- In a power terminal, an M4 screw clamps a stranded copper core of 1.5 to 10 mm². This part keeps the turning screw end from cutting or spreading the strands.
- The terminal is a brass bar with a 6 x 6 mm bore along it. Measure from the bar's mouth face and the bore's floor.
- The bar's top is 11.5 mm above that floor, leaving 5.5 mm of brass over the bore.
- The clamp screw comes down through the top, 6.5 mm in from the mouth. A second M4 screw, 17.5 mm in, clamps other wires and must stay clear.
- A ceramic housing encloses the bar, with 0.5 mm free in front of the mouth and 0.6 mm above the top. The core enters through its 5.5 mm throat, in line with the bore.
- The part must stay put while a core is pushed in or drawn out, and before any wire is fitted.
- Terminal temperature: 90 °C at most.
- Quantity: 6,000 a year.

A thin leaf between screw and strands takes the rubbing, while the core is pressed straight onto the brass floor. The leaf therefore need not carry the current. It is 304 stainless flat wire, 5.5 x 0.3 mm, bent twice on a wire bender.

- **Width:** 5.5 mm leaves 0.25 mm a side in the bore, so the tongue covers nearly all the strands.
- **Thickness:** a 1.5 mm² core is only about 1.4 mm thick, so the screw must bend the tongue down some 4 mm. Annealed leaf yields at about 250 MPa x 5.5 x 0.3² / 4 / 6.5 mm = 5 N, which takes little from the clamping force. Under the raised tongue 5.6 mm stays open, more than the throat admits.
- **Tongue:** it reaches 11.75 mm into the bore, 3.25 mm past the clamp screw and 3.75 mm short of the second.
- **Clip:** the back stops against the mouth face when a core is pushed in, and the housing stops it coming out. The top lip hooks over the bar, so the screw can't drag the guard down.

The part in CadQuery (millimetres):

```python
"""Wire guard. Clipped over an insert's mouth. The screw presses its tongue, which fills the bore's width, down on the strands.

The insert is the brass bar. The origin is at the middle of its length and width, on its underside:
its mouth face is at y = -12, the bore runs towards +y, and the bore's floor is at z = 1.5.
"""

import cadquery as cq

INSERT_H = 13
INSERT_L = 24
INSERT_BORE = 6
INSERT_AXIS = 4.5
GUARD_W, GUARD_T, GUARD_R, GUARD_GAP, GUARD_CLIP, GUARD_L = 5.5, 0.3, 0.3, 0.1, 3, 12
GUARD_OFF = GUARD_GAP + GUARD_T / 2

mouth, roof, top = -INSERT_L / 2 - GUARD_OFF, INSERT_AXIS + INSERT_BORE / 2 - GUARD_OFF, INSERT_H + GUARD_OFF
half = GUARD_T / 2

guard = (
    cq.Workplane("YZ")
    .polyline([
        (mouth + GUARD_CLIP, top + half),
        (mouth - half, top + half),
        (mouth - half, roof - half),
        (mouth + GUARD_L, roof - half),
        (mouth + GUARD_L, roof + half),
        (mouth + half, roof + half),
        (mouth + half, top - half),
        (mouth + GUARD_CLIP, top - half),
    ])
    .close()
    .extrude(GUARD_W / 2, both=True)
)

# Inside of the folds, then the outside
guard = guard.edges("|X").filter(lambda e: abs(e.Center().y - (mouth + half)) < 0.01).fillet(GUARD_R)
guard = guard.edges("|X").filter(lambda e: abs(e.Center().y - (mouth - half)) < 0.01).fillet(GUARD_R + GUARD_T)

result = guard
```
